We need the contact that touches one end of a single AA cell in a toy's battery bay. Datum: the bay's floor and its end wall, on the cell's centre line.

- The cell's axis lies 7.2 mm above the floor. Its end stands 2.25 mm from the wall with a cell of 50.3 mm; cells run from 49.5 to 50.5 mm.
- Two upright slots on the wall, 6 mm high and 0.6 mm deep, take a flat piece up to 12.9 mm wide.
- The floor is 1.3 mm thick. Two openings through it, 1.1 × 2.0 mm, lie against the wall, 4.15 mm to either side of the centre line. A lead is soldered on below the floor.
- The bay is open at the top, where the door leaves room up to 18 mm above the floor at this cell.
- The same contact serves a plus and a minus end. At the plus end two posts stand on the floor, one on each side of the centre line, 9.5 mm high, 6.2 mm apart and from 1.4 to 3.3 mm off the wall. They let the cell's pip through and stop the flat end of a cell put in backward, which the finger must not reach even when it is free.

It carries 1.5 A at most, must stay upright with the cell out, and must keep touching through drops. 400,000 a year.

The contact has to be spring, conductor and solder tag in one, so I stamp it from 0.35 mm spring steel strip and nickel plate it for the solder and the cell.

A finger rooted at the floor would be short and stiff. I hang it from a bar at the top instead, 17 mm above the floor. It is 4.5 mm wide and runs down about 8 mm to a rounded crest that meets the cell 6.4 mm up, near its axis. A cell pushed in from above slides down its slope, and the tip turns back toward the wall, so the cell doesn't catch on its way out.

Two legs, 3 mm wide, stand 1 mm clear of the finger on each side. Together they make 12.5 mm, which slides down the slots and stays upright without a cell. Each leg ends in a 1.8 mm tag that passes the floor and is folded under it after fitting. The fold holds the contact down and takes the wire. All bends have an inside radius of 1.4 mm, four times the strip. The finger is set 0.8 mm further open before fitting, so that its free crest stands 3.05 mm from the wall. That still presses on a cell of 49.5 mm, whose end stands 2.65 mm off, and stays 0.25 mm short of a backward cell on the posts, as long as the contact lies flat on the wall. But slots 0.6 mm deep leave the 0.35 mm strip 0.25 mm of play, so a contact that leans forward can reach that cell, and the need isn't met as drawn. The slots must be 0.45 mm deep: that leaves 0.1 mm of play and a gap of 0.15 mm. The finger's force is to be tested.

The model, in CadQuery:

```python
"""Single contact. Y rises from the bay's floor, and Z points from its end wall toward the cell."""

import math
import cadquery as cq

CELL_L = 50.3
CELL_PITCH = 14.7
CELL_Y = [-18 + k * CELL_PITCH for k in range(3)]
BAY = (-27.4, 27.4, CELL_Y[0] - 7.6, CELL_Y[2] + 7.6)
STRIP_T = 0.35  # contacts
STRIP_R = 4 * STRIP_T
CONTACT_H, CONTACT_AT = 17, 6.4  # top, and where a finger meets its cell, above the bay's floor
CONTACT_BAR = 2.2
FINGER_W, FINGER_GAP, FINGER_TIP, FINGER_TURN = 4.5, 1, 1.2, 50
LEG_W = 3
TAG_W = 1.8
TAG_L = 2.5
TAG_DROP = 0.1  # the tag's fold wraps the edge of its slot
LEG_X = FINGER_W / 2 + FINGER_GAP + TAG_W / 2  # from the cell's axis


def finger():
    """The angle at the root of a contact's finger and its straight length, such that its crest meets the cell's end."""
    r = STRIP_R + STRIP_T
    drop, rise = CONTACT_H - CONTACT_BAR - 0.5 - CONTACT_AT, BAY[1] - STRIP_T - CELL_L / 2
    reach = math.hypot(drop, rise - STRIP_R - r)
    straight = math.sqrt(reach**2 - (STRIP_R + r) ** 2)
    return math.degrees(math.atan2(rise - STRIP_R - r, drop) + math.asin((STRIP_R + r) / reach)), straight


def bent_strip(top, x0, x1, runs):
    """Strip that starts down the Y axis at top, its underside on z = 0; runs are lengths and (angle,) bends, positive toward +Z."""

    def up(angle):
        return cq.Vector(math.sin(angle), math.cos(angle))

    at, heading = cq.Vector(top, 0), 0.0
    outline = cq.Workplane("YZ", origin=(x0, 0, 0)).moveTo(top, 0)
    upper = []  # the upper side's runs, each as its middle (for a bend) and its start
    for run in runs:
        start = at + up(heading) * STRIP_T
        if isinstance(run, tuple):
            bend = math.radians(run[0])
            radius = STRIP_R + STRIP_T if bend > 0 else -STRIP_R
            pivot = at + up(heading) * radius
            half, heading = heading + bend / 2, heading + bend
            middle, at = pivot - up(half) * radius, pivot - up(heading) * radius
            outline = outline.threePointArc((middle.x, middle.y), (at.x, at.y))
            upper.append((middle + up(half) * STRIP_T, start))
        else:
            at = at + cq.Vector(-math.cos(heading), math.sin(heading)) * run
            outline = outline.lineTo(at.x, at.y)
            upper.append((None, start))
    end = at + up(heading) * STRIP_T
    outline = outline.lineTo(end.x, end.y)
    for middle, start in reversed(upper):
        if middle is None:
            outline = outline.lineTo(start.x, start.y)
        else:
            outline = outline.threePointArc((middle.x, middle.y), (start.x, start.y))
    return outline.close().extrude(x1 - x0)


def flat_tag():
    return TAG_DROP + math.pi / 2 * (STRIP_R + STRIP_T / 2) + TAG_L


cells = 1
folded = True

middles = [(k - (cells - 1) / 2) * CELL_PITCH for k in range(cells)]
leg, top = middles[-1] + LEG_X, CONTACT_H - CONTACT_BAR
angle, straight = finger()
inner = leg - TAG_W / 2
outer = inner + LEG_W

strip = (
    cq.Workplane("XY")
    .polyline([
        (-outer, 0), (-inner, 0), (-inner, top), (inner, top),
        (inner, 0), (outer, 0), (outer, CONTACT_H), (-outer, CONTACT_H),
    ])
    .close()
    .extrude(STRIP_T)
)
for x in middles:
    strip = strip.union(
        bent_strip(top, x - FINGER_W / 2, x + FINGER_W / 2, [0.5, (angle,), straight, (-FINGER_TURN,), FINGER_TIP])
    )
for x in (leg, -leg):
    strip = strip.union(
        bent_strip(0, x - TAG_W / 2, x + TAG_W / 2, [TAG_DROP, (90,), TAG_L] if folded else [flat_tag()])
    )

result = strip
```
